In the door of an ozone exposure chamber, a collar closes the gap between the stainless inner skin and the window pane, so that damp air with 8 ppm of ozone and animal dirt can't get into the door; this part is one of its two identical halves, split at mid-height, and 240 are needed a year. From the window's centre and the face of the inner skin that looks into the door, the skin's opening is 579 x 329 mm with 14 mm corners, and the pane's silicone channel begins 33.3 mm away, with an inner edge of 576 x 326 mm. Glass clips stand 294 mm from the centre at left and right, a bead of sealant closes the last gap, and the only load is wiping.

Nothing loads the collar, so it can be thin; it has to resist ozone and cleaning and weld tightly to the stainless skin. That makes it 1.2 mm stainless 304.

Each half is a laser-cut strip, 31.8 mm wide, with two bends to a U. A closed ring would wrap itself round the press tool; a U comes off freely, and two of them meet at mid-height in short welds. The inside radius is 14 mm and the inside width 579 mm, so the collar runs flush with the skin's opening and leaves no ledge for dirt. Outside it measures 581.4 mm, which keeps it 3.3 mm from the glass clips.

The strip stops 1.5 mm short of the silicone channel. If it touched, errors in the door's folds would press steel on the glazing; the sealant fills this gap instead.

The part in CadQuery (millimetres):

```python
"""Reveal. Half of the collar that seals the inner skin to the pane."""

import cadquery as cq

T = 1.5  # steel and aluminium sheet
THIN = 1.2  # stainless sheet
FRONT = -210
FACE = -264  # front face of the door
SEAL_GAP = 8
DOOR_D = FRONT - SEAL_GAP - THIN - FACE  # over the outer skin
WINDOW_W, WINDOW_H, WINDOW_R = 575, 325, 12
REVEAL = 2  # the stainless reveal stands back from the window's edge
GLASS = 5
BED = 2.5
GLAZING = GLASS + 2 * BED
BEAD_GAP = 1.5


def block(x, y, r):
    """Lower half of a rounded block, 2x wide and y high, behind the XY plane."""
    return (
        cq.Workplane("XY", origin=(-x, -y, 0))
        .rect(2 * x, y, centered=False)
        .extrude(T + GLAZING + BEAD_GAP - DOOR_D)
        .edges("|Z and <Y")
        .fillet(r)
    )


x, y = WINDOW_W / 2 + REVEAL + THIN, WINDOW_H / 2 + REVEAL + THIN
reveal = block(x, y, WINDOW_R + REVEAL + THIN).cut(
    block(x - THIN, y - THIN, WINDOW_R + REVEAL)
)

result = reveal
```
